Two wheel arms of a delivery robot rock on a common axis across the chassis, 10 degrees each way. We need what they turn on, 3,000 sets a year.

Measured from the robot's middle along the axis: each arm has two polymer bushes of 16 mm bore, at 10 to 19 mm and at 107 to 116 mm. Aluminium blocks, 16 mm wide and centred at 124 mm, hold the ends in reamed 16.05 mm seats. An M6 screw rises through the middle of each block into a frame pillar above. Nothing may stick out past the blocks.

As the worst knock, take the whole loaded weight, 530 N, on one inner bush. Floors are mopped, and nobody will grease the bushes.

One through shaft serves both arms and keeps all four bushes in line, which two stub shafts would not do by themselves. It is 264 mm long, flush with the blocks' outer faces.

The worst knock acts about 100 mm from one block and 132 mm from the other: 530 × 100 × 132 / 232 = 30 N m. A solid 16 mm bar then sees 30,000 / 402 = 75 MPa, well within 303 stainless. Stainless also keeps its surface smooth for dry bushes on mopped floors.

I take ground bar, so the running surface needs no machining. The lathe only faces the ends and chamfers them by 1 mm, which leads the shaft through the bushes. Two 6.6 mm cross holes, 124 mm from the middle, let the pillar screws pass through. They lock the shaft against turning and sliding, and they sit in the blocks, where bending is least.

CAD program (build123d, mm):

```python
"""Pivot shaft. The screws of the front pillars pass through its ends and lock it."""

from build123d import *

PIVOT_X = 124
CLEAR = {3: 3.4, 4: 4.5, 5: 5.5, 6: 6.6}  # clearance holes, ISO 273 medium
PIVOT_BLOCK = (16, 45, 25)
PIVOT_D = 16
SHAFT_L = 2 * PIVOT_X + PIVOT_BLOCK[0]
SHAFT_CHAMFER = 1


def holes(d, spots, plane=Plane.XY, reach=8):
    """Holes that reach so far to both sides of a plane."""
    with Locations(plane), Locations(*spots):
        Cylinder(d / 2, 2 * reach, mode=Mode.SUBTRACT)


with BuildPart() as shaft:
    Cylinder(PIVOT_D / 2, SHAFT_L)
    chamfer(shaft.edges().filter_by(GeomType.CIRCLE), SHAFT_CHAMFER)
    holes(CLEAR[6], [(0, PIVOT_X), (0, -PIVOT_X)], Plane.YZ, PIVOT_D)

result = shaft.part
```
